All supplies of a floor-standing welding robot enter at the rear of its cast base. This part closes the opening there and carries the connectors. We need 800 a year.

Heights count from the foot's underside, widths from the centreline. The machined rear face is 171 high and narrows from 190 wide at the foot to 182 at the top. Its opening runs from −72 to 72 and from 24 to 150 high, with corners of 12 mm radius. M5 threads sit at ±83, at heights 22, 85 and 148.

It carries a power socket (barrel 52.4, flange 63.5 square, four M4 screws on a 49.2 square), a signal socket (barrel 41.3, flange 50.8, four M3 on 39.7) and two M16×1 bulkhead fittings, for welding current and gas, with 24 mm nuts behind. The welding cable comes from a clamp at 20 from the centreline and 26.5 high. People push and pull heavy plugs here, in a dusty shop. The power socket carries 200 V, both sockets have metal shells, and the base is earthed.

The part is flat and full of holes, so I laser cut it from 4 mm DC01 sheet, tap it and powder coat it. A coat all over would cut the plate and the sockets' shells off from the earthed base, and a fault could make them live. So the threads, the rim that bears on the casting and the squares under the two flanges are masked and stay bare. The masks reach 1 mm past the bearing faces, as a flange that rested on the coat's edge might not touch the steel: the squares are 65.5 and 52.8 mm, and the rim is 21 mm wide at the sides, 15 below and 11 above, with inner corners of 11 mm radius to follow the opening's. I ask the base's designer to keep paint off the casting's machined face too, from 9 to 161 high. A film of contact grease, kept off the threads, saves the bare faces from rust. The outline is 184 × 150 mm, which laps the opening by 20 mm at the sides, 14 below and 10 above. Six 5.5 mm holes match the casting's threads.

The sockets' screws go straight into the sheet: 4 mm gives M4 nearly six turns and M3 eight, so they need no nuts. The barrels get 0.6 mm of play.

The welding terminal sits at 20 from the centreline, in line with its clamp, so the stiff cable needn't bend sideways. At 38 high its nut, with a corner down, would clear the opening's lower edge by only 0.14 mm, and fitting and plate can drop 0.5 mm in their holes. So both nuts are held with a flat down while the fittings are turned tight from the front, which leaves 2 mm. The gas fitting is 32 mm beside it, which then leaves 4.3 mm between the nuts' corners. The power socket goes low on one side and the signal socket high on the other, so that their flanges stay apart.

CAD program (CadQuery, mm):

```python
"""Connector plate."""

import cadquery as cq

CLEARANCE = {5: 5.5}

BOX_END = 282
BOX_HALF = 97
PANEL_SHEET = 4
PANEL_SCREW = 5
PANEL_SCREWS = [(y, z) for y in (-83, 83) for z in (22, 85, 148)]
WELDING_Y = 20

# Box receptacles MS3102 to MIL-C-5015: y and z, barrel, pitch of the screws, screw
POWER_SOCKET = ((-34, 54), 52.4, 49.2, 4)  # the shells differ, so that neither plug enters the other's socket
SIGNAL_SOCKET = ((38, 104), 41.3, 39.7, 3)
SOCKETS = (POWER_SOCKET, SIGNAL_SOCKET)
UNIONS = [(WELDING_Y, 38), (52, 38)]  # their nuts are held with a flat down, clear of the opening's lower edge
UNION_THREAD = 16

# Powder coated, but masked on the threads, the rim that bears on the casting and the squares under the sockets' flanges: they earth plate and shells
plate = (
    cq.Workplane("YZ", origin=(BOX_END, 0, 0))
    .moveTo(0, (10 + 160) / 2)
    .rect(2 * (BOX_HALF - 5), 160 - 10)
    .extrude(PANEL_SHEET)
    .edges("|X")
    .fillet(6)
    .pushPoints(PANEL_SCREWS)
    .circle(CLEARANCE[PANEL_SCREW] / 2)
    .cutBlind(PANEL_SHEET)
    .pushPoints(UNIONS)
    .circle((UNION_THREAD + 0.5) / 2)
    .cutBlind(PANEL_SHEET)
)

for spot, barrel, pitch, screw in SOCKETS:
    plate = (
        plate.pushPoints([spot])
        .circle((barrel + 0.6) / 2)
        .cutBlind(PANEL_SHEET)
        .pushPoints([spot])
        .rect(pitch, pitch, forConstruction=True)
        .vertices()
        .circle(screw / 2)
        .cutBlind(PANEL_SHEET)
    )

result = plate
```
